Three guide rods in a force-controlled grinding head each run in two linear ball bushes. Something has to keep the two bushes apart in their bore.

The bore is 28 mm in diameter and 114 mm deep to its step. Each bush is 28 mm outside and 37 mm long; one lies at the step, the other at the mouth, where a washer keeps it in. The 16 mm rod slides through everything by 30 mm and must touch only the balls. Past the step the bore is blind, so the air that the rod displaces has to escape along it; the rod moves at up to 100 mm/s. No working load passes through the part. It stays inside for the life of the head, shut off from dust. Three per head make 900 a year.

Two bushes fill 74 of the 114 mm, so 40 mm remain. The spacer is 39.8 mm long, and the 0.2 mm of float lets the washer close without squeezing the bushes.

It is a plain tube of 6061-T6, turned from tube stock. Outside it measures 27.8 mm, so it slides into the 28 mm bore by hand. Chamfers at both ends help it past the bore's edge.

The 20 mm hole stays 2 mm clear of the rod all round. The gap of π/4 × (20² − 16²) = 113 mm² also lets the displaced air pass. A wall of 3.9 mm remains, which gives the bushes a broad ring to rest against.

The model, in CadQuery:

```python
"""Bush spacer."""

import cadquery as cq

LEAD = 0.5  # lead-in chamfer
LINEAR_BUSH = (16, 28, 37)
BUSH_SPACER = 40

d, length = LINEAR_BUSH[1] - 0.2, BUSH_SPACER - 0.2

result = (
    cq.Workplane("XY")
    .circle(d / 2)
    .circle(20 / 2)
    .extrude(length)
    .faces("<Z or >Z")
    .edges("%CIRCLE")
    .edges(cq.selectors.RadiusNthSelector(-1))
    .chamfer(LEAD)
)
```
